This part joins a 20 kg robot arm to the steel plate on top of its stand. The arm's first joint turns above it. Heights count from the plate's face.

- Plate: 220 mm square, with a 170 mm recess 7 deep, eight M10 threads on a 198 mm circle starting at 22.5°, and an 8 mm dowel standing 5 proud at x = 99.
- Joint above: a spigot whose 178 mm shoulder sits at 72. It is 160 in diameter for 20 mm, then 158 for 4.5 with an O-ring. It has 23 radial M8 threads and one 8 mm pin, evenly spaced, 12 below the shoulder; the pin is at +x.
- A rubber band will cover that row.
- Supply connector on the +y side at height 32: M20 × 1.5, thread 7 long, hexagon 25 across flats. Its wires loop inside.
- Brake stop: 1,200 N m about the axis; √(T² + 4M²) reaches 2,500 N m.
- IP54. 400 a year.

Almost every surface is round about one axis, so I turn it from thick 6061-T6 tube and drill it in a jig. Only the slot for the spigot's pin, 8.03 mm wide and 16.5 deep from the top face, has to be milled. A casting would still need all the same bores.

The flange is 220 mm across and 14 thick. To hold 1,200 N m by friction, each M10 must clamp 1,200 / (8 × 0.15 × 0.099) = 10.1 kN, which is easy for that size. The neck is 178 outside and 154 inside, leaving a 12 mm wall and room for the wire loop.

At the top, 23 countersunk M8 clamp the spigot. At 13 kN each they hold 23 × 13,000 × 0.15 × 0.08 = 3,590 N m against 2,500. Their countersinks lie 0.1 mm deeper than the spigot's threads, so tightening draws the shoulder down. A 1.5 mm rebate takes the band.

The connector gets a 30 mm spot face, sunk 1.5 mm. Its upper edge ends at 47, just below the rebate at 48.5.

The model, in CadQuery:

```python
"""Foot."""

import math
import cadquery as cq

KEY_PLAY = 0.03  # of a locating pin in its slot
LEAD_IN = 0.5  # chamfer of bores and spigots
CLEAR = {3: 3.4, 4: 4.5, 5: 5.5, 6: 6.6, 8: 9, 10: 11, 12: 13.5}
SINK = 2.24  # head of ISO 10642, in diameters
SINK_UNDER = 0.3  # a countersunk head lies this far under a round face


class O_RING:  # on a spigot's nose, which is stepped down so that the ring clears the screw holes
    nose = 4.5
    step = 1
    lead_in = 0.7


DRAW = 0.1  # the countersinks lie this much deeper than the taps, so that the screws draw the spigot's shoulder on the socket's face


class SHOULDER_SOCKET:
    """A sealed spigot in a socket. A row of radial screws under a cover band clamps the two together; in one of its places a pin in a slot only clocks them"""
    d = 178
    bore = 160
    row = 12
    m = 8
    count = 24
    band = 1.5
    pin = 8
    pilot = row + m
    nose = bore - 2 * O_RING.step
    long = row + m + O_RING.nose
    band_wide = 2 * row - 0.5
    seat_r = d / 2 - band
    head_r = d / 2 - band - SINK_UNDER
    slot_deep = row + (pin + 1) / 2


class FOOT:
    d = 220
    high = 72
    flange = 14
    circle = 198
    m = 10
    count = 8
    pilot = 170
    play = 0.2
    pilot_long = 6
    inside = 154
    port = 32
    pin = 8


class PORT:  # M20 x 1.5 of the M23 base connector
    d = 20
    face = 30
    sunk = 1.5


def corners(points):
    """A closed outline. A third number chamfers that corner."""
    out = []
    for k, p in enumerate(points):
        if len(p) == 3:
            for q in (points[k - 1], points[(k + 1) % len(points)]):
                t = p[2] / math.dist(p[:2], q[:2])
                out.append((p[0] + (q[0] - p[0]) * t, p[1] + (q[1] - p[1]) * t))
        else:
            out.append(p)
    return out


def socket_bore(s, z):
    """The outline through a socket whose face is at z, from the face to the floor."""
    step = z - s.pilot - 0.2
    return [(s.bore / 2 + LEAD_IN, z), (s.bore / 2, z - LEAD_IN), (s.bore / 2, step), (s.nose / 2, step, O_RING.lead_in), (s.nose / 2, z - s.long - 0.5)]


def socket_end(s, z):
    """The outline over a turned socket's end at z, from outside to inside."""
    return [(s.d / 2, z - s.band_wide), (s.seat_r, z - s.band_wide), (s.seat_r, z), *socket_bore(s, z)]


def foot_outline():
    s, pilot = SHOULDER_SOCKET, (FOOT.pilot - FOOT.play) / 2
    return [(FOOT.inside / 2, -FOOT.pilot_long, LEAD_IN), (pilot, -FOOT.pilot_long, LEAD_IN), (pilot, 0), (FOOT.d / 2, 0, LEAD_IN), (FOOT.d / 2, FOOT.flange, 1.5),
            (s.d / 2, FOOT.flange, 1), *socket_end(s, FOOT.high), (FOOT.inside / 2, FOOT.high - s.long - 0.5)]


s = SHOULDER_SOCKET
foot = cq.Workplane("XZ").polyline(corners(foot_outline())).close().revolve(360, (0, 0, 0), (0, 1, 0))

# flange: screws and locating pin
flange_top = cq.Workplane("XY", origin=(0, 0, FOOT.flange))
foot = foot.copyWorkplane(flange_top).polarArray(FOOT.circle / 2, 180 / FOOT.count, 360, FOOT.count).hole(CLEAR[FOOT.m])
foot = foot.copyWorkplane(flange_top).pushPoints([(FOOT.circle / 2, 0)]).hole(FOOT.pin)

# radial countersinks, started 1 mm above the heads to clear the round face
sink_r = s.head_r + 1
for k in range(1, s.count):  # The first place is left to the pin.
    a = math.radians(360 * k / s.count)
    place = cq.Plane(
        origin=(sink_r * math.cos(a), sink_r * math.sin(a), FOOT.high - s.row - DRAW),
        xDir=(0, 0, 1),
        normal=(math.cos(a), math.sin(a), 0),
    )
    foot = foot.copyWorkplane(cq.Workplane(place)).cskHole(CLEAR[s.m], SINK * s.m + 2, 90, depth=sink_r - s.bore / 2 + 1)

# slot for the spigot's pin
foot = foot.cut(
    cq.Workplane("XY", origin=((s.bore + s.d) / 4, 0, FOOT.high - s.slot_deep))
    .box((s.d - s.bore) / 2 + 2, s.pin + KEY_PLAY, s.slot_deep, centered=(True, True, False))
)

# connector port with its spot face
port = cq.Plane(origin=(0, s.d / 2 + 1, FOOT.port), xDir=(1, 0, 0), normal=(0, 1, 0))
foot = foot.copyWorkplane(cq.Workplane(port)).cboreHole(
    PORT.d, PORT.face, PORT.sunk + 1, depth=PORT.sunk + 1 + (s.d - FOOT.inside) / 2 + 2
)

result = foot
```
